Two of these beams tie together the side frames of an underwater vehicle and carry tools and ballast. x runs fore and aft from the beam's middle, y across, z up from the floor.

- Frames: inner faces at y = ±280; M6 screws come through at x = ±11, z = 16.
- Two rails rest on top at z = 26, each with four M6 screws at x = ±15, y = ±185 and ±205.
- Ballast: two upright M6 studs at x = 0, y = ±40.
- Tools: M6 bolts pass through at x = ±15, y = ±50, ±100, ±150 and ±232. More M6 screws enter one long edge at y = ±90 and ±240.

The beam may not touch the floor. Each carries 70 N of tools in air. It should weigh next to nothing in sea water. Make 80 a year.

Weight in water decides the material: polypropylene floats slightly and needs no coating. The beam is routed from 20 mm plate, 60 x 560 mm, and leaves 6 mm to the floor.

The frame screws enter the ends, tapped 32 mm deep because plastic threads need length. The rails' screws get threads through the plate. The ballast studs sit in steel inserts in M10 threads, where they can be locked fast while their nuts come and go. Tool bolts have 6.6 mm clearance holes, counterbored from below, and the edge threads are 10 mm deep. Two slots of 116 x 16 mm lie along the beam.

The weakest section is at y = 100, where slot and bolt holes leave 30.8 mm of width, and the counterbores 22 mm in the lowest 4 mm. With 70 N at mid-span it sees 6.3 N m, or about 3.7 MPa, which polypropylene bears. Stiffness is the closer limit: with free ends, a plain beam sags about 5 mm of the 6 available, and the slots and counterbores add to that. The screwed ends help, but heavy tools should be propped in storage.

The heads of the tool bolts must stay out of that gap. Under a plain hole an M6 cap head, 6 mm high, would fill it, and a button head of 3.3 mm would leave only 2.7 mm for the sag. So each tool hole has a counterbore from below, 11 mm wide and 4 mm deep, which takes a button head whole and leaves 1.5 mm of wall to the slot. A cap head would still stand out by 2 mm, so tools need button-head bolts.

The model, in build123d:

```python
"""Cross beam. z = 0 is its underside, 6 mm above the floor."""

from math import radians, tan
from typing import NamedTuple
from build123d import *

X, Y, Z = Vector(1, 0, 0), Vector(0, 1, 0), Vector(0, 0, 1)
SIDES = (1, -1)  # port, starboard
HALF_WIDTH = 300
FRAME_T = 20
INSIDE = HALF_WIDTH - FRAME_T
PLATE_T = 20
DECK_INSERT = 10
CROSS_WIDE = 60
CROSS_SCREWS = 11
CROSS_HOLE_Y, CROSS_EDGE_Y = (50, 100, 150, 232), (90, 240)  # for tools
CROSS_SLOT = (116, 116, 16)  # its middle, length and width
CROSS_SEAT = (11, 4)  # the diameter and depth of the tool holes' counterbores, which keep button heads out of the gap to the floor
RAIL_Y = 195
RAIL_WIDE = 40
LEAD_PITCH = 80
PITCH = {3: 0.5, 4: 0.7, 5: 0.8, 6: 1, 8: 1.25, 10: 1.5}
CLEAR = {3: 3.4, 4: 4.5, 5: 5.5, 6: 6.6, 8: 9, 10: 11}
HEAD = 2.24
POINT = tan(radians(31))  # height of a 118 degree drill's point over its radius


class Bore(NamedTuple):
    """A hole from the point at, along way. Tapped holes have a pitch; a blind one ends in the drill's point."""
    at: Vector
    way: Vector
    d: float
    depth: float
    pitch: float = 0
    blind: bool = False
    sink: float = 0
    seat: tuple = ()  # counterbore or spot face: diameter, depth

    @property
    def drill(self):
        return round(self.d - self.pitch, 1) if self.pitch else self.d

    @property
    def drilled(self):
        return self.depth + 2 * self.pitch * self.blind

    @property
    def mouth(self):
        """Where a screw's head bears."""
        return Plane(self.at + self.way * (self.seat[1] if self.seat else 0), z_dir=-self.way).location


def plain(at, way, d, depth, **more):
    return Bore(Vector(at), Vector(way).normalized(), d, depth, **more)


def clear(at, way, size, depth, sunk=False, **more):
    return plain(at, way, CLEAR[size], depth, sink=HEAD * size * sunk, **more)


def tapped(at, way, size, depth, blind=True, pitch=None, **more):
    return plain(at, way, size, depth, pitch=pitch or PITCH[size], blind=blind, **more)


def section(points):
    """The half section of a turned shape, from (radius, z) points."""
    return Plane.XZ * Face(Wire.make_polygon([(r, z, 0) for r, z in points]))


def cutters(holes):
    """The room that each hole takes."""
    for h in holes:
        r, top = h.d / 2, h.seat[1] if h.seat else 0
        points = [(0, -0.5)] + ([(h.seat[0] / 2, -0.5), (h.seat[0] / 2, top)] if h.seat else [(max(h.sink / 2, r), -0.5)])
        points += [(h.sink / 2, top), (r, top + h.sink / 2 - r)] if h.sink else [(r, top)] * bool(h.seat)
        if h.blind:
            points += [(r, h.depth)] + [(h.drill / 2, h.depth), (h.drill / 2, h.drilled)] * bool(h.pitch) + [(0, h.drilled + POINT * h.drill / 2)]
        else:
            points += [(r, h.depth + 0.5), (0, h.depth + 0.5)]
        yield Plane(h.at, z_dir=h.way).location * Solid.revolve(section(points), 360, Axis.Z)


RAIL_SCREW_X, RAIL_SCREW_Y = ([i * wide / 4 for i in SIDES] for wide in (CROSS_WIDE, RAIL_WIDE))
LEAD_SPOTS = [s * LEAD_PITCH / 2 for s in SIDES]
CROSS_INSERTS = [tapped((0, y, PLATE_T), -Z, DECK_INSERT, PLATE_T, blind=False) for y in LEAD_SPOTS]
CROSS_HOLES = CROSS_INSERTS + [tapped((i * CROSS_SCREWS, s * INSIDE, PLATE_T / 2), -s * Y, 6, 32) for i in SIDES for s in SIDES]
CROSS_HOLES += [tapped((x, s * RAIL_Y + y, PLATE_T), -Z, 6, PLATE_T, blind=False) for x in RAIL_SCREW_X for y in RAIL_SCREW_Y for s in SIDES]
CROSS_HOLES += [clear((x, s * y, 0), Z, 6, PLATE_T, seat=CROSS_SEAT) for x in RAIL_SCREW_X for y in CROSS_HOLE_Y for s in SIDES]
CROSS_HOLES += [tapped((CROSS_WIDE / 2, s * y, PLATE_T / 2), -X, 6, 10) for y in CROSS_EDGE_Y for s in SIDES]

with BuildPart() as beam:
    with BuildSketch():
        Rectangle(CROSS_WIDE, 2 * INSIDE)
        with Locations(*[(0, s * CROSS_SLOT[0]) for s in SIDES]):
            SlotOverall(*CROSS_SLOT[1:], rotation=90, mode=Mode.SUBTRACT)
    extrude(amount=PLATE_T)
    add(list(cutters(CROSS_HOLES)), mode=Mode.SUBTRACT)

result = beam.part
```
